A control board sits under a plastic cover on a robot's metal deck, where damp and dust drift about. One soft piece is to seal the cover's rim, and also the slot by which six cables leave through the deck.

From the board's centre, in mm:
- Board 120 × 80, on standoffs.
- Cover rim: outside from x -66 to 66 and y -45 to 69, 2.5 thick, held 2 above the deck by feet 8 across at (-48, -52), (40, -52), (-73, 19) and (-28, 76).
- Deck slot: x -30 to 49, y 48 to 64.
- Cables cross it at y 56: one 4 thick at x -22, five 3 thick at x -12, -1, 13, 28 and 43.

It stays put when the cover is lifted. 1,000 a year.

Foam 3 thick under a rim that stops 2 above the deck is squeezed by a third. That seals without pushing the cover up, and the cover's feet keep it from being crushed.

The outline follows the rim, 2.5 larger all round, so that a cover set down slightly off still lands on foam. It just clears the four feet. Inside, it is cut out to the board's own 120 × 80, which leaves the standoffs free.

On the slot's side the foam is left solid, a band 31.5 wide that covers the slot and reaches past the rim. Six holes, each the size of its cable, let the leads through. A slit at each hole, not drawn, lets its cable be laid in.

A steel-rule die cuts outline, window and holes in one stroke, and the piece is glued to the deck.

The model, in CadQuery:

```python
"""Board gasket. Foam under the cover's rim, which also closes the deck's slot round six cables; its slits are left out.

Drawn in the robot's own frame: the board's centre lies at x -142, y -139, and z = 0 is the deck's top."""

import cadquery as cq

BOX_X = (-208, -76)
BOX_Y = (-184, -70)
BOARD_AT = (-142, -139)
BOARD = (120, 80)
DOWN_PLUGS = {"supply": -22, "coil": -12, "drives": -1, "tail": 13, "left head": 28, "right head": 43}
LOOM_Y = -83
THICK = 3
GROW = 2.5  # the rim's reach beyond the box on each side

foam = (
    cq.Workplane("XY", origin=(sum(BOX_X) / 2, sum(BOX_Y) / 2, 0))
    .rect(BOX_X[1] - BOX_X[0] + 2 * GROW, BOX_Y[1] - BOX_Y[0] + 2 * GROW)
    .extrude(THICK)
    .edges("|Z")
    .fillet(6 + GROW)
)

board_opening = (
    cq.Workplane("XY", origin=(*BOARD_AT, 0))
    .rect(*BOARD)
    .extrude(THICK)
    .edges("|Z")
    .fillet(3)
)
foam = foam.cut(board_opening)

for name, x in DOWN_PLUGS.items():
    cable = (
        cq.Workplane("XY", origin=(BOARD_AT[0] + x, LOOM_Y, 0))
        .circle((4 if name == "supply" else 3) / 2)
        .extrude(THICK)
    )
    foam = foam.cut(cable)

result = foam
```
